Seal the lid of a wall-hung oil tank against splashes from outside and oil mist from inside. The lid is a flat steel plate of 224 × 122 mm with 5 mm corners, lying over a 190 × 88 mm opening with 10 mm corners in the tank's flat rim, both centred on one datum; six M5 screws at x 0 and ±105, y ±54 pull it down onto 7.1 mm standoffs, which hold it 2 mm above the rim. The lid comes off for yearly cleaning and the seal must close again afterwards, at -5 to 40 °C; we build 1,000 tanks a year with one seal in each.

The standoffs fix the gap at 2 mm whatever the screw torque, so the seal only has to fill it with a steady squeeze. Closed-cell nitrile sponge stands the oil and is soft enough for a thin lid. Cut 3 mm thick, it is squeezed by a third, in the middle of the 25 to 40% that sponge likes.

The outline follows the lid and the inside follows the opening. That gives a band 17 mm wide with no edge hanging into the tank.

The six holes are 7.5 mm and clear the standoffs by 0.2 mm all round, so the sponge isn't caught under the lid's seats. They leave 3.25 mm to the outer edge, enough for a steel-rule die, which needs webs of about 3 mm. One stroke of such a die cuts outline, opening and holes.

The model, in build123d:

```python
"""Lid gasket."""

from build123d import *

OPENING, OPENING_R = (190, 88), 10
GASKET_T = 3
GASKET_HOLE = 7.5
LID, LID_R = (224, 122), 5
LID_SCREWS = [(x, y) for x in (-105, 0, 105) for y in (-54, 54)]

with BuildPart() as gasket:
    with BuildSketch():
        RectangleRounded(*LID, LID_R)
        RectangleRounded(*OPENING, OPENING_R, mode=Mode.SUBTRACT)
        with Locations(*LID_SCREWS):
            Circle(GASKET_HOLE / 2, mode=Mode.SUBTRACT)
    extrude(amount=GASKET_T)

result = gasket.part
```
